The sheet-metal door of a machine column is held shut by a swing handle, and this piece turns with the handle's spindle to catch behind the column's edge. The spindle ends in an 8 mm square, 4.8 mm long below a round shoulder, with an M5 thread in its end for a screw and washer; with the door shut, the edge of a 2 mm steel flange lies 90 mm from the spindle's axis, its back 0.5 mm in front of the shoulder's plane. A quarter turn must free the door, a person may tug at it with 250 N at the catch, a door rib stands 117 mm from the axis on the side away from the flange, and 120 pieces are needed a year.

A flat bar with a square hole does the whole job, so it is laser-cut from 5 mm plate and zinc-plated.

It reaches 108 mm from the axis, which puts 18 mm behind the flange. The short end stops at 16 mm, far from the rib. Turned by 90°, the 32 mm width reaches only 16 mm toward the flange, so the door comes free.

The weakest section is through the square hole. There 250 N x 90 mm bends (32 − 8.2) x 5²/6 = 99 mm³, giving 227 MPa. S235 would be close to its yield; S355 has a margin.

The hole is 8.2 mm for the 8 mm square. At 5 mm the cam is 0.2 mm thicker than the square is long, so the washer clamps the cam and not the spindle's end. The outer corners are rounded to 12 mm.

CAD program (CadQuery, mm):

```python
"""Latch cam."""

import cadquery as cq

LATCH_CAM = 108
CAM_W = 32
CAM_T = 5

cam = (
    cq.Workplane("XY")
    .center((CAM_W / 2 - LATCH_CAM) / 2, 0)
    .rect(LATCH_CAM + CAM_W / 2, CAM_W)
    .extrude(CAM_T)
    .edges("|Z")
    .fillet(12)
)

square_hole = (
    cq.Workplane("XY")
    .rect(8.2, 8.2)
    .extrude(CAM_T)
    .edges("|Z")
    .fillet(0.2)
)

result = cam.cut(square_hole)
```
